- Front end of a toy drone's body; it holds the camera and shades its lens.
- Datum: body axis, x forward, z up.
- Two shells close round it from above and below. Their front edge is at x = 21, where the opening's inner radius is 11.6 mm; behind it the inside widens.
- The lower shell's rim has a notch on each side: x = 19.75 to 21.1, 1.25 mm deep from z = 0. The upper shell covers both.
- Camera: base 6.5 mm square and 2.3 mm deep, barrel 5.6 mm across and 2.1 mm long in front of it, barrel front at x = 24.85, with a 3.3 mm lens 0.6 mm ahead of it. It goes in from the rear, and its flex leaves backward.
- A circuit board's front face is at x = 17.4.
- The drone weighs 28 g and will fly into furniture. The picture must stay level.
- 100,000 a year.

Knocks and thin walls decide the material: PA6, injection moulded, 0.7 mm in the front wall and camera pocket.

The cap needs no screws. Its collar has a radius of 12.2 mm at the rear, more than the shells' 11.6 mm opening, so it is trapped once they close. Two keys 1.2 mm high lie in the lower shell's notches and stop the cap from turning, which keeps the horizon level.

The camera slides from behind into a pocket 6.7 mm square, 0.1 mm clear on each side, where it can be glued. The pocket is 3 mm deep and so holds the front 0.9 mm of the base. The lens looks through a 3.6 mm hole that flares forward.

A flat-sided oval hood, 16 x 11 mm with 1.1 mm walls, reaches to x = 27, past the front face at 25.55, and keeps the lens off a flat surface that the nose hits. It has narrow slots above and below. Slides form the outside. The keys run on to x = 21.05 and join the ring in front of them. If they ended with the shells at x = 21, the slit between keys and ring would need a steel fin 0.05 mm thick and 0.9 mm deep. The notches reach 21.1 and leave room for that.

CAD program (CadQuery, mm):

```python
"""Nose cap. The stepped front of the body with its slotted lens hood."""

import math
import cadquery as cq

BODY_R = 15
DOME_R = 17
TIP_X = 26.8
SHOULDER_R = 8
FLAT_Z = -13  # flat underside
WALL = 0.9
NOSE_WALL = 0.7
PLAY = 0.1  # between mouldings
SHELL_END_X = 21
DOME_X = TIP_X - DOME_R
RING_R, RING_X, NECK_R = (12.25, 11.55), 22, 11.2
FACE_X = 25.55
HOOD_W, HOOD_X = 16, 27
HOOD_H, HOOD_WALL = 11, 1.1
HOOD_SLOT_X, HOOD_SLOT_L = 26, 0.7
HOOD_SLOTS = ((1.75, 2.9), (5.7, 0.6))  # middle and width, on each side
COLLAR_X, COLLAR_R = 19.9, 12.2  # trapped by the shells
KEY_H = 1.2  # a key on each side of the collar lies in a notch of the belly, under the canopy's rim
LENS_HOLE_R = 1.7
CAMERA_BASE, CAMERA_BARREL = (6.5, 2.3), (5.6, 2.1)
CAMERA_X = FACE_X - NOSE_WALL
FAR = 100


def span(x, y, z):
    """A box between pairs of coordinates."""
    (x0, x1), (y0, y1), (z0, z1) = sorted(x), sorted(y), sorted(z)
    return cq.Workplane("XY").box(x1 - x0, y1 - y0, z1 - z0, centered=False).translate((x0, y0, z0))


def turned(points):
    """A solid of revolution about x from (radius, x) corners, with x counted from the camera's front."""
    return (
        cq.Workplane("XZ", origin=(CAMERA_X, 0, 0))
        .polyline([(x, r) for r, x in points])
        .close()
        .revolve(360, (0, 0, 0), (1, 0, 0))
    )


def capsule(inset=0.0):
    """The round body, so far under its skin."""
    slope = math.asin((BODY_R - SHOULDER_R) / (DOME_R - SHOULDER_R))
    shoulder_x = DOME_X + (DOME_R - SHOULDER_R) * math.cos(slope)
    blend = (DOME_X + (DOME_R - inset) * math.cos(slope), (DOME_R - inset) * math.sin(slope))
    return (
        cq.Workplane("XZ")
        .moveTo(inset - TIP_X, 0)
        .radiusArc((-blend[0], blend[1]), DOME_R - inset)
        .radiusArc((-shoulder_x, BODY_R - inset), SHOULDER_R - inset)
        .lineTo(shoulder_x, BODY_R - inset)
        .radiusArc(blend, SHOULDER_R - inset)
        .radiusArc((TIP_X - inset, 0), DOME_R - inset)
        .close()
        .revolve(360, (0, 0, 0), (1, 0, 0))
    )


def hull(inset=0.0):
    """The capsule with its flat underside."""
    return capsule(inset).intersect(span((-FAR, FAR), (-FAR, FAR), (FLAT_Z + inset, FAR)))


def nose_room():
    """The hollow of the nose cap."""
    bore = NECK_R - NOSE_WALL - 0.3
    r = DOME_R - NOSE_WALL
    start = (DOME_X + math.sqrt(r**2 - bore**2), bore)
    end = (CAMERA_X, math.sqrt(r**2 - (CAMERA_X - DOME_X) ** 2))
    return (
        cq.Workplane("XZ")
        .moveTo(*end)
        .lineTo(CAMERA_X, 0)
        .lineTo(COLLAR_X, 0)
        .lineTo(COLLAR_X, bore + 0.8)
        .lineTo(SHELL_END_X, bore + 0.1)
        .lineTo(*start)
        .radiusArc(end, r)
        .close()
        .revolve(360, (0, 0, 0), (1, 0, 0))
    )


def hood_room():
    return (
        cq.Workplane("YZ", origin=(FACE_X, 0, 0))
        .slot2D(HOOD_W - 2 * HOOD_WALL, HOOD_H - 2 * HOOD_WALL)
        .extrude(HOOD_X - FACE_X)
    )


back = SHELL_END_X + PLAY / 2
neck_x = DOME_X + math.sqrt(DOME_R**2 - NECK_R**2)
face_r = math.sqrt(DOME_R**2 - (FACE_X - DOME_X) ** 2)
pocket = CAMERA_BASE[0] + 2 * PLAY
hood = (
    cq.Workplane("YZ", origin=(CAMERA_X - 0.5, 0, 0))
    .slot2D(HOOD_W, HOOD_H)
    .extrude(HOOD_X - CAMERA_X + 0.5)
    .faces(">X")
    .edges()
    .fillet(0.6)
)

# collar
cap = (
    cq.Workplane("YZ", origin=(COLLAR_X, 0, 0))
    .circle(COLLAR_R)
    .extrude(back - COLLAR_X)
    .intersect(hull(WALL + 1.5 * PLAY))
)
# the keys hold the camera level; they join the ring, so that no slit is left
keys = span((COLLAR_X, back), (-BODY_R, BODY_R), (-KEY_H, 0)).intersect(hull(PLAY))
front = (
    cq.Workplane("XZ")
    .moveTo(FACE_X, face_r)
    .lineTo(FACE_X, 0)
    .lineTo(back, 0)
    .lineTo(back, RING_R[0])
    .lineTo(RING_X, RING_R[1])
    .lineTo(RING_X, NECK_R)
    .lineTo(neck_x, NECK_R)
    .radiusArc((FACE_X, face_r), DOME_R)
    .close()
    .revolve(360, (0, 0, 0), (1, 0, 0))
)
cap = cap.union(keys).union(front).union(hood).cut(nose_room()).cut(hood_room())

for middle, width in HOOD_SLOTS:
    cap = cap.cut(
        cq.Workplane("XY")
        .pushPoints([(HOOD_SLOT_X, middle), (HOOD_SLOT_X, -middle)])
        .rect(HOOD_SLOT_L, width)
        .extrude(HOOD_H, both=True)
    )

# pocket for the camera
pocket_depth = CAMERA_BARREL[1] + WALL
camera_plane = cq.Workplane("YZ", origin=(CAMERA_X, 0, 0))
frame = (
    camera_plane.rect(pocket + 2 * NOSE_WALL, pocket + 2 * NOSE_WALL)
    .extrude(-pocket_depth)
    .edges("|X")
    .fillet(NOSE_WALL)
    .cut(cq.Workplane("YZ", origin=(CAMERA_X, 0, 0)).rect(pocket, pocket).extrude(-pocket_depth))
)
cap = cap.union(frame)

# lens opening and its bezel
cap = cap.union(
    turned([(0, NOSE_WALL), (LENS_HOLE_R + 2, NOSE_WALL), (LENS_HOLE_R + 1.9, NOSE_WALL + PLAY), (0, NOSE_WALL + PLAY)])
)
cap = cap.cut(
    turned([(0, 0), (LENS_HOLE_R + PLAY, 0), (LENS_HOLE_R + PLAY, 0.5), (LENS_HOLE_R + 1, NOSE_WALL + PLAY), (0, NOSE_WALL + PLAY)])
)

result = cap
```
